Close the switch room of a toy's ABS power box for good, and give the child three places on top to join bare leads. Seen from the box's front wall and its middle line, the room is 50.4 mm wide outside and 23.5 long, and its rebate is 1.2 mm deep; four 2.2 mm pegs stand at (5, -20), (5, 20), (20, -15.1) and (20, 20). The rebate cuts only the side walls, from 2.3 mm back, so the lid rests on these and on the pegs' shoulders, 11.5 mm above the room's floor. The slide switch lies against the left wall, centred 12.7 mm back, with its top 1.7 mm below the lid and its knob in a notch that is open upward, centred 13.2 mm back and 9.1 mm wide under the lid. Each joint is a brass eyelet with a 4 mm barrel, a 5.6 mm rim and 3 mm of grip, rolled over from below, into which a 7.8 mm cap is pressed with up to 60 N; three leads must come out of the room at the front.

I make the lid a flat plate 1.2 mm thick that fills the rebate flush. It drops over the four pegs and is cemented there, so it needs no screws. ABS bonds to ABS with solvent.

Three posts, 7.4 mm across and 7 high, carry the eyelets. At a pitch of 13.3 mm, caps of 7.8 leave 5.5 mm between them for fingers and leads. Each post is bored for the barrel, with a 0.3 mm sink for the rim, and cored wider from below, so the tool can roll the eyelet over on a shoulder 3 mm down.

The plate alone is too weak for the caps. Its front and rear edges lie on nothing, and 60 N on the middle post would bend it between pegs 40 mm apart: at the post's edge, 30 N x 16.3 mm = 489 N mm on 22 x 1.2² / 6 = 5.3 mm³ makes 93 MPa, and ABS yields at about 40. So two ribs underneath, in line with the posts, 1.2 mm thick and 11.4 deep, run from 3 to 9.5 mm on either side of the middle post's axis, and the room's floor takes the push. On their two feet, of 6 mm² each, 60 N is 5 MPa. They end 0.1 mm above the floor, so that the lid still seats on the pegs' shoulders. The three leads must be laid through the 6 mm between the ribs before the lid goes on, or the ribs nip them against the floor. The tool that rolls the middle eyelet over comes up through the same 6 mm, so its shank must be slimmer than that.

Underneath, a rib 1.7 mm deep holds the switch in place, which saves fixing it any other way. A tab at the left edge closes the top of the knob's notch. At the front a notch 6.4 mm wide lets the three leads out.

It is injection moulded between two plain halves, as everything lies along the pull.

The model, in OpenSCAD:

```openscad
// Switch lid.
//
// x = 0 lies 4.7 mm behind the box's front wall, and x counts rearward; y counts to the right from the middle line, and z up from the lid's underside.
// BOX_H, SWITCH_Z and LID_LOW are heights above the box's underside.

$fn = 96;
eps = 0.01;

WALL = 1.3;
DRAFT = 0.6;
BOX_H = 14;
LID_T = 1.2;
BOX_FRONT = -4.7;
BOX_STEP = 18.8;
BOX_HALF = 25.2;
LID_SEAM_X = -2.4;
PEGS = [[0.3, -20], [0.3, 20], [15.3, -15.1], [15.3, 20]];
PEG_D = 2.3;
TERMINAL_X = 3.9;
TERMINAL_PITCH = 13.3;
TERMINAL_D = 7.4;
TERMINAL_H = 7;
EYELET_D = 4;
EYELET_GRIP = 3;
EYELET_RIM_D = 5.6;
EYELET_RIM_T = 0.3;
EYELET_FLARE_D = 5;
SWITCH_X = 8;
SWITCH_Z = 8.3;
SWITCH_BODY = [11.6, 6, 5.6];
KNOB = [3.6, 3];
WINDOW_X = 8.5;
WINDOW_W = 7.8;
WINDOW_FLARE = 5;
LID_NOTCH = [3, 6.4];
// ribs under the plate: thickness, ends from the middle post's axis, and room over the floor
PROP_T = 1.2;
PROP_Y = [3, 9.5];
PROP_GAP = 0.1;

SWITCH_FACE = WALL - BOX_HALF + 0.1;
LID_LOW = BOX_H - LID_T;
top = LID_T + TERMINAL_H;
rim = top - EYELET_RIM_T;

module rect(x0, x1, y0, y1, r = 0) {
    translate([x0, y0])
        if (r > 0)
            offset(r) offset(delta = -r) square([x1 - x0, y1 - y0]);
        else
            square([x1 - x0, y1 - y0]);
}

module switch_room(inset = 0) {
    rect(BOX_FRONT + WALL + inset, BOX_STEP - inset,
         WALL - BOX_HALF + inset, BOX_HALF - WALL - inset, 1.2);
}

// The notch for the knob, seen from the side, from `low` up to `high`.
module knob_window(low, high) {
    sill = SWITCH_Z - KNOB[1] / 2 - 0.15;
    w0 = WINDOW_W / 2 + (low - sill) * tan(WINDOW_FLARE);
    w1 = WINDOW_W / 2 + (high - sill) * tan(WINDOW_FLARE);
    translate([WINDOW_X, 0])
        polygon([[-w0, low], [w0, low], [w1, high], [-w1, high]]);
}

// A drafted rib that hangs from the plate, largest at the plate's underside.
module rib(centre, size, depth) {
    slope = tan(DRAFT) * [1, 1];
    root = size + 2 * eps * slope;
    tip = size - 2 * depth * slope;
    translate([centre[0], centre[1], eps])
        mirror([0, 0, 1])
            linear_extrude(height = depth + eps, scale = [tip[0] / root[0], tip[1] / root[1]])
                square(root, center = true);
}

module terminal_post() {
    r = 0.3;
    lean = atan(0.1 / TERMINAL_H);
    cx = TERMINAL_D / 2 - 0.1 + r * tan(lean) - r / cos(lean);
    rotate_extrude()
        polygon(concat(
            [[0, LID_T - eps], [TERMINAL_D / 2, LID_T - eps], [TERMINAL_D / 2, LID_T]],
            [for (i = [0:12]) let (a = lean + (90 - lean) * i / 12)
                [cx + r * cos(a), top - r + r * sin(a)]],
            [[0, top]]
        ));
}

// Room for the eyelet: its flare below, the grip, and its rim on top.
module eyelet_hole() {
    lead = 0.2;
    grip_z = rim - EYELET_GRIP;
    bore_r = (EYELET_D + 0.05) / 2;
    rim_r = (EYELET_RIM_D + 0.1) / 2;
    flare_r = (EYELET_FLARE_D + 0.3) / 2;
    rotate_extrude()
        polygon([
            [0, -eps],
            [flare_r + eps * tan(1), -eps],
            [flare_r - grip_z * tan(1), grip_z],
            [bore_r, grip_z],
            [bore_r, rim - lead],
            [bore_r + lead, rim],
            [rim_r, rim],
            [rim_r, top + eps],
            [0, top + eps]
        ]);
}

module peg_hole() {
    lead = 0.15;
    rotate_extrude()
        polygon([
            [0, -eps],
            [PEG_D / 2 + lead + eps, -eps],
            [PEG_D / 2, lead],
            [PEG_D / 2, LID_T + eps],
            [0, LID_T + eps]
        ]);
}

module switch_lid() {
    difference() {
        union() {
            linear_extrude(height = LID_T) {
                rect(LID_SEAM_X + 0.1, BOX_STEP - 0.1, -BOX_HALF, BOX_HALF);
                switch_room(0.1);
            }
            for (k = [-1:1])
                translate([TERMINAL_X, k * TERMINAL_PITCH, 0]) terminal_post();
        }

        // the three leads come out here
        translate([0, 0, -eps])
            linear_extrude(height = LID_T + 2 * eps)
                rect(BOX_FRONT - 1, BOX_FRONT + WALL + LID_NOTCH[0],
                     -LID_NOTCH[1] / 2, LID_NOTCH[1] / 2, 0.6);

        for (k = [-1:1])
            translate([TERMINAL_X, k * TERMINAL_PITCH, 0]) eyelet_hole();

        for (p = PEGS)
            translate([p[0], p[1], 0]) peg_hole();
    }

    // tab that closes the knob's window, and a rib that holds the switch down
    translate([0, -BOX_HALF, -LID_LOW])
        rotate([90, 0, 0])
            mirror([0, 0, 1])
                linear_extrude(height = WALL - 0.1)
                    knob_window(SWITCH_Z + KNOB[1] / 2 + 0.15, LID_LOW + eps);
    rib([SWITCH_X, SWITCH_FACE + 3], [8, 1.2], LID_LOW - SWITCH_Z - SWITCH_BODY[2] / 2);

    // ribs that pass the caps' push to the room's floor; the three leads run between them
    for (side = [-1, 1])
        rib([TERMINAL_X, side * (PROP_Y[0] + PROP_Y[1]) / 2],
            [PROP_T, PROP_Y[1] - PROP_Y[0]],
            LID_LOW - WALL - PROP_GAP);
}

switch_lid();
```
